Two pins on a press gripper enter 20 mm holes in the panel and keep it from sliding when the gantry brakes. You design the shank; a replaceable plastic tip screws into its lower end with an M8 spigot 18 long. Datum is the mid-height of the holder, which is 30 high with an 18.05 bore. A collar, 18 in bore and 12 high, is fixed to the shank directly above the holder and another directly below. The panel lies 113 below the datum, and the tip seats at 125. Each pin may take 166 N sideways at the panel. It is pulled out for flat blanks. We need 200 a year, for oily surroundings.

The bore, the collars and the panel's hole all suit a plain 18 mm round, so drawn 6061-T6 bar is sawn to length and needs no turning on its outside. In the 20 mm hole it has 1 of play all round.

The pin bends most at the holder's lower face, 98 above the panel: 166 x 0.098 = 16.3 N m. A solid 18 mm section takes that at 28 MPa, so a steel pin would only add mass.

The length is 153. That puts the lower end at the tip's seat and the upper end 1 above the top collar, so the collar grips over its full height. The lower end is faced and has an M8 thread 21 deep, 3 more than the spigot, so the tip's shoulder seats before its thread bottoms. Both ends are chamfered by 1.

CAD program (build123d, mm):

```python
"""Locating pin. Its upper end lies on z = 0, which is 28 above the holder's mid-height, and its tip end points down."""

from build123d import *

PITCH = {4: 0.7, 5: 0.8, 6: 1, 8: 1.25, 10: 1.5, 12: 1.75}
TAP_DRILL = {4: 3.3, 5: 4.2, 6: 5, 8: 6.8, 10: 8.5, 12: 10.2}
STEM = 18
PIN_LONG = 153
PIN_SPIGOT = (8, 18)
RIGHT = (1, 0, 0)
BACK = (0, 1, 0)
UP = (0, 0, 1)
DOWN = (0, 0, -1)
BELOW = (Align.CENTER, Align.CENTER, Align.MAX)


def at(point, way=UP, along=None):
    """A place whose z points along way and whose x points along along."""
    return Location(Plane(origin=point, x_dir=along or (BACK if way[0] else RIGHT), z_dir=way))


def spots(way, level, points):
    """Places on the face that looks along way at that level; points are (y, z), (x, z) or (x, y)."""
    k = [abs(w) for w in way].index(1)
    return [at((*p[:k], level, *p[k:]), way) for p in points]


def drilled(places, d, deep):
    with Locations(places):
        Cylinder(d / 2, deep, align=BELOW, mode=Mode.SUBTRACT)


def tapped(places, size, deep):
    """A blind thread; the drill goes three pitches deeper."""
    drilled(places, size, deep)
    drilled(places, TAP_DRILL[size], deep + 3 * PITCH[size])


with BuildPart() as pin:
    Cylinder(STEM / 2, PIN_LONG, align=BELOW)
    chamfer(pin.edges().filter_by(GeomType.CIRCLE), 1)
    tapped(spots(DOWN, -PIN_LONG, [(0, 0)]), PIN_SPIGOT[0], PIN_SPIGOT[1] + 3)

result = pin.part
```
